- Leads the landing load from a shoe under a thin camera dome up to the aircraft's floor.
- Datum: centre of the dome's rim, which is also the camera's pan axis. Distances run aft, heights from the rim.
- Dome inside: half an ellipsoid, 110.5 half length, 70.5 half width, 80.5 deep.
- Floor: underside 7.8 above the rim. Over this part it is solid only from 61 to 91 aft, between two openings.
- Shoe: held by two 2.2 mm tapping screws through the dome, square to its surface, 52 and 78 aft; about 5.3 mm of each reaches this part.
- Load: 300 N upward, 48 aft, at an 8 g landing.
- Keep clear of the turning camera: radius 58 down to 44 below the rim, then radius 52 down to 57 below, and a 36 radius ball centred 40 below.
- It stands in the camera's rearward view, so keep it narrow.
- 100 a year.

The load arrives 48 mm behind the pan axis, but the turret sweeps 58 mm there. The strut therefore stands further back, with its front face at 64 mm, and reaches forward under the turret with a sloping foot that follows the dome's inner surface. That surface lies up to 75.4 mm below the rim here, so I draw the strut's outline down to 77 mm and let the dome's surface shape the whole foot. An outline that ended at 74 mm would leave the foot's first 5 mm level, and up to 1.4 mm too high for the bond.

It ends 0.1 mm under the floor, so it bears as soon as the dome gives. The load acts 16 mm ahead of the upright, which leaves 300 N × 16 mm = 4.8 N m for the bond with the dome. That bond must be tested.

I print it in ASA, lying on its side, so that the beads run along the load. It is 14 mm wide, to hide little of the view. A 13 × 40 mm window leaves two legs of 6 × 14 mm. If the front leg takes all 300 N, it sees 3.6 MPa in compression. The floor then presses on its front edge, 3 mm ahead of its middle, and bending adds 300 N × 3 mm / 84 mm³ = 10.7 MPa. Printed ASA bears these 14 MPa about twice over along its beads. Two 1.8 mm pilot holes, about 6.9 mm deep, take the screws.

The model, in FreeCAD:

```python
"""Dome strut. Bonded in the dome over the shoe, it stands against the floor: the landing's load passes the thin dome by.
Drawn in the aircraft's frame, y aft and z up: the centre of the dome's rim lies at y = 308, z = -78."""

import math

import FreeCAD as App
import Part
from FreeCAD import Vector

GLUE = 0.15  # bond line
PILOT = 1.8
BELLY = (190, 446, -70)  # the belly panel: front y, rear y, z of its upper edge
DOME = (72, 112, 82, -78)  # half width, half length, depth, z of its rim
DOME_WALL = 1.5
DOME_SHOE_SCREWS = (360, 386)
DOME_STRUT = (14, ((346, -155), (346, -149), (372, -127), (372, BELLY[2] - 0.3), (397, BELLY[2] - 0.3), (397, -155)))  # width; y, z, clear of the turret's sweep, and down past the dome's inner surface, which shapes the foot
TURRET_AT = (308, -118)


def hit(shape, y):
    """The point where a vertical line at x = 0 meets the dome's rear profile, and the normal there, facing down."""
    profile = max(shape.Edges, key=lambda e: e.BoundBox.ZLength)
    line = Part.makeLine(Vector(0, y, -200), Vector(0, y, DOME[3]))
    point = profile.distToShape(line)[1][0][0]
    tangent = profile.tangentAt(profile.Curve.parameter(point))
    normal = tangent.cross(Vector(1, 0, 0))
    return point, normal if normal.z < 0 else -normal


def dome_body(inset=0.0):
    """Half an ellipsoid, hanging from its rim."""
    half_width, half_length, depth, rim = DOME
    wires = []
    for a in [math.radians(a) for a in (-6, 4, 14, 24, 34, 44, 54, 63, 71, 78, 83, 87)]:
        scale = math.cos(a) * (1 + 0.03 * (a < 0))
        centre = Vector(0, TURRET_AT[0], rim - (depth - inset) * math.sin(a))
        ellipse = Part.Ellipse(centre + Vector(0, (half_length - inset) * scale, 0),
                               centre - Vector((half_width - inset) * scale, 0, 0), centre)
        wires.append(Part.Wire([ellipse.toShape()]))
    return Part.makeLoft(wires, True, False, False, 8)


def window(x0, x1, y0, y1, z0, z1, radius):
    """A block along x with its long edges rounded."""
    box = Part.makeBox(x1 - x0, y1 - y0, z1 - z0, Vector(x0, y0, z0))
    return box.makeFillet(radius, [e for e in box.Edges if e.BoundBox.XLength > 1])


dome = dome_body()
DOME_SEATS = [hit(dome, y) for y in DOME_SHOE_SCREWS]

width, side = DOME_STRUT
points = [Vector(-width / 2, y, z) for y, z in side]
strut = Part.Face(Part.makePolygon(points + points[:1])).extrude(Vector(width, 0, 0))
strut = strut.cut(window(-width, width, side[3][0] + 6, side[4][0] - 6, DOME[3] - 40, DOME[3], 5))
strut = strut.common(dome_body(DOME_WALL + GLUE))
for point, normal in DOME_SEATS:
    strut = strut.cut(Part.makeCylinder(PILOT / 2, 8.5, point, -normal))

result = strut
Part.show(result)
```
